- Weight that makes a ball-shaped robot roll upright and keeps its nose down.
- Needed: at least 55 g, with its own mass centre ahead of y -8 and below z 16.
- Datum in mm: x across, y rearward, z up from the ground; the robot's inner floor is at z 7, and its ball-shaped wall curves up from there (inner radius 49 about z 46). Behind y 8.7 the floor rises at 17°. The wheels are at y 0; their housings start at x ±24.4 at the floor and slant outward as they rise.
- Cell above: 18.6 diameter, along y, axis at x 0, z 23.8. Chassis above at z 25.
- Keep clear: front roller's housing and charging contacts, within x ±9.5, ahead of y -16.5 and behind y -2.5.
- Tubes of 8 diameter at (±16.5, -17); bosses of 4.8 at (±15, -25). A rib 1.6 thick, along y at x ±15, joins each tube to its boss.
- Fixing bosses, 4.2 diameter at the tip and 4.3 at the floor, 6.6 high, at (±14, -7), for 2 mm screws with 6.5 heads.
- Must not shift in a 0.5 m fall. Indoor air.
- 50,000 pieces a year.

The room is small and broken up by tubes, so the weight needs a dense material in a shape with steps and holes. Pressed and sintered steel gives both without machining, and 50,000 a year pays for the die. It is blackened against rust.

Two wings are joined by a bridge 13.2 long between the keep-clear zones. Bridge and rear are 7 thick, which leaves 0.5 under the cell. Ahead of y -11 the cheeks beside the cell rise to 16 above the floor, 2 below the chassis. Most of the weight is therefore in front.

The nose is cut away 5.5 high underneath, so that it overhangs the wall's curve instead of striking it. The volume is about 9.3 cm³; at 6.9 g/cm³ that is about 64 g.

All steps and holes lie along the pressing direction. Two 4.5 holes fit over the fixing bosses, and the screw heads hold the weight down.

The part in CadQuery (millimetres):

```python
"""Ballast. Puts the mass centre low and ahead of the wheels, so that the robot rights itself and keeps its front roller down.
Here z = 0 is the robot's inner floor, 7 above the ground."""

import cadquery as cq

BALL_R = 51
BOSS_D = 4.4
BALLAST_X, BALLAST_Y, BALLAST_HALF, BALLAST_REAR, BALLAST_HOLE = 14, -7, 23, 8, 4.5
BALLAST_R, BALLAST_STEP, BALLAST_T, BALLAST_H = 35.3, 5.5, 7, 16
BALLAST_GAP, BALLAST_BRIDGE, BALLAST_CHEEK = 20, (-16.2, -3), -11  # open for the roller's hood, the pads and the cell
TOWER_X = 16.5
TOWER_Y = 17
TOWER_D = 6.8
DECK_SCREW_X, DECK_SCREW_Y = 15, 25
SIDES = (1, -1)
UP = (True, True, False)


def mirrored(half):
    """A whole outline from its half at +x."""
    return half + [(-x, y) for x, y in reversed(half)]


BALLAST_FOOT = [(BALLAST_HALF, BALLAST_REAR), (BALLAST_HALF, -TOWER_Y), (DECK_SCREW_X, -TOWER_Y), (DECK_SCREW_X, -DECK_SCREW_Y)]  # what stands on the floor


ballast = (
    cq.Workplane("XY")
    .circle(BALLAST_R)
    .extrude(BALLAST_H)
    .intersect(
        cq.Workplane("XY", origin=(0, BALLAST_REAR - BALL_R, 0))
        .box(2 * BALLAST_HALF, BALL_R, BALLAST_H, centered=(True, False, False))
    )
)
for y in (BALLAST_BRIDGE[0] - BALL_R, BALLAST_BRIDGE[1]):
    ballast = ballast.cut(
        cq.Workplane("XY", origin=(0, y, 0))
        .box(BALLAST_GAP, BALL_R, BALLAST_H, centered=(True, False, False))
        .edges("|Z")
        .fillet(1)
    )

# holes for the shell's tubes and bosses
ballast = (
    ballast.pushPoints([(s * TOWER_X, -TOWER_Y) for s in SIDES])
    .circle(TOWER_D / 2 + 0.9)
    .cutBlind(BALLAST_H)
    .pushPoints([(s * DECK_SCREW_X, -DECK_SCREW_Y + 3) for s in SIDES])
    .slot2D(2 * 3 + BOSS_D + 1, BOSS_D + 1, 90)
    .cutBlind(BALLAST_H)
    .pushPoints([(s * BALLAST_X, BALLAST_Y) for s in SIDES])
    .circle(BALLAST_HOLE / 2)
    .cutBlind(BALLAST_H)
)

# its nose overhangs the shell's curve
ballast = ballast.cut(
    cq.Workplane("XY")
    .circle(BALL_R)
    .polyline(mirrored(BALLAST_FOOT))
    .close()
    .extrude(BALLAST_STEP)
)

# only the cheeks beside the cell stand higher
above = cq.Workplane("XY", origin=(0, BALLAST_CHEEK, BALLAST_T))
ballast = ballast.cut(
    above.box(2 * BALL_R, BALL_R, BALLAST_H, centered=(True, False, False))
).cut(above.box(BALLAST_GAP, BALL_R, BALLAST_H, centered=UP))

result = ballast
```
